Each idle wheel of a heavy rail cart turns with its own short axle between two bearings. Positions are from the wheel's middle, outward positive.
- Wheel hub: 110 mm bore, from -68 to +68, pressed on, with a 28 x 16 x 100 key.
- Bearings: 100 mm bore, 46 wide, from -148 to -102 and from +100 to +146.
- A shaft seal for 120 mm runs on the axle between the inner bearing and the hub.
- Loose 32 mm spacers lie inboard of the inner bearing and between the hub and the outer one.
- An M100 x 2 locknut, from -198 to -180, clamps the inner bearing. A plate with two M12 screws, 28 mm off centre, clamps the outer one.
- The wheel carries 127 kN and turns at 16 rpm.
- 80 a year.

The bearings share the load almost equally, so the bending moment at the wheel is 127 x 125 x 123/248 = 7.9 kN m. Through the 10 mm deep keyway the 110 mm seat is worth about a 100 mm shaft, and sees 80 MPa. The load reverses with every turn, so I use 42CrMo4, turned and then ground on its seats.

A 120 mm collar from -102 to -68 does three jobs: the inner bearing and the hub each stop against one side of it, and the seal runs on it. From there the diameters fall towards both ends, so every part slides on from its own side.

The hub seat is 0.09 mm over size for the press fit, the journals 0.02 mm. The outer end stops 2 mm short of the bearing's face, so the plate presses on the ring and not on the axle. A 4 mm groove ends the thread before the ground journal.

The model, in build123d:

```python
"""Stub axle. z runs outward along the axle from the cart's middle, so the wheel's middle lies at z = 750."""

import math
from build123d import *

BEAM_X = 750  # wheel centre for the 1435 gauge, 43 kg/m rail
HUB_BORE = 110
HUB_L = 136
HUB_X = BEAM_X - HUB_L / 2
PRESS = 0.09  # interference on the diameter
HOUSING_OFF = 125
BEARING_D = 100
BEARING_W = 46
FLOAT = 2
SEAL_D = 120
INNER_X, OUTER_X = BEAM_X - HOUSING_OFF, BEAM_X + HOUSING_OFF
INNER_BEARING_X, OUTER_BEARING_X = INNER_X - BEARING_W / 2, OUTER_X - BEARING_W / 2 - FLOAT
SPACER_L = OUTER_BEARING_X - HUB_X - HUB_L
LOCKNUT_X = INNER_BEARING_X - SPACER_L
AXLE_END = OUTER_BEARING_X + BEARING_W - 2
SHAFT_D = 90
THREAD_X = 548
JOURNAL_D = BEARING_D + 0.02  # m6
AXLE_SCREW_R = 28
HUB_KEY = (28, 16, 100, 10)
COUPLING_KEY = (25, 14, 160, 9)
HUB_KEY_X = BEAM_X
COUPLING_KEY_X = 89
PITCH = {5: 0.8, 6: 1, 8: 1.25, 10: 1.5, 12: 1.75, 20: 2.5, 25: 1.5}
ON_FLOOR = (Align.CENTER, Align.CENTER, Align.MIN)


def polygon(corners):
    """Adds an outline to the open sketch. A corner is (x, y), (x, y, "R", radius) or (x, y, "C", chamfer)."""
    Polygon(*[corner[:2] for corner in corners], align=None)
    for x, y, *edge in corners:
        if edge:
            (fillet if edge[0] == "R" else chamfer)(vertices().sort_by_distance((x, y, 0))[0], edge[1])


def circle_of(radius, angles):
    return [(radius * math.cos(math.radians(a)), radius * math.sin(math.radians(a))) for a in angles]


def at_height(points, z):
    return Locations(*[(x, y, z) for x, y in points])


def tapped_hole(size, depth):
    Hole(size / 2, depth)
    Hole((size - PITCH[size]) / 2, depth + 3 * PITCH[size])


def place(origin, z=(0, 0, 1), x=None):
    return Plane(origin, x_dir=x or ((0, 1, 0) if z[0] else (1, 0, 0)), z_dir=z).location


COLLAR_X, SEAT_END = INNER_BEARING_X + BEARING_W, HUB_X + HUB_L - 2
RELIEF_X, RELIEF_W, RELIEF_D = LOCKNUT_X + 2, 4, 96.8
WHEEL_END = [
    (BEARING_D / 2, RELIEF_X), (RELIEF_D / 2, RELIEF_X), (RELIEF_D / 2, RELIEF_X + RELIEF_W),
    (JOURNAL_D / 2, RELIEF_X + RELIEF_W), (JOURNAL_D / 2, COLLAR_X, "R", 1.5), (SEAL_D / 2, COLLAR_X, "C", 1.5), (SEAL_D / 2, HUB_X, "C", 0.5),
    ((HUB_BORE + PRESS) / 2, HUB_X, "R", 1), ((HUB_BORE + PRESS) / 2, SEAT_END, "C", 1), (JOURNAL_D / 2, SEAT_END, "R", 1),
    (JOURNAL_D / 2, AXLE_END, "C", 1.5), (0, AXLE_END)]
STUB_SECTION = [(0, THREAD_X), (BEARING_D / 2, THREAD_X, "C", 1.5), *WHEEL_END]
CENTRE_D, AXLE_SCREWS, AXLE_THREAD = 10, circle_of(AXLE_SCREW_R, (90, 270)), 22
AXLE_KEYS = [(HUB_KEY, HUB_KEY_X, HUB_BORE), (COUPLING_KEY, COUPLING_KEY_X, SHAFT_D)]


def key_seat(key, middle, diameter):
    return place((diameter / 2 - key[3], 0, middle), (1, 0, 0), (0, 0, 1))


section = STUB_SECTION
keys = AXLE_KEYS[:1]

with BuildPart() as axle:
    with BuildSketch(Plane.XZ):
        polygon(section)
    revolve(axis=Axis.Z)
    with Locations(place((0, 0, section[0][1])), place((0, 0, AXLE_END), (0, 0, -1))):
        Cone(CENTRE_D / 2, 0, CENTRE_D / 2 / math.tan(math.radians(30)), align=ON_FLOOR, mode=Mode.SUBTRACT)
    for key, middle, diameter in keys:
        with BuildSketch(Plane(key_seat(key, middle, diameter))):
            SlotOverall(key[2], key[0])
        extrude(amount=key[1], mode=Mode.SUBTRACT)
    with at_height(AXLE_SCREWS, AXLE_END):
        tapped_hole(12, AXLE_THREAD)

result = axle.part
```
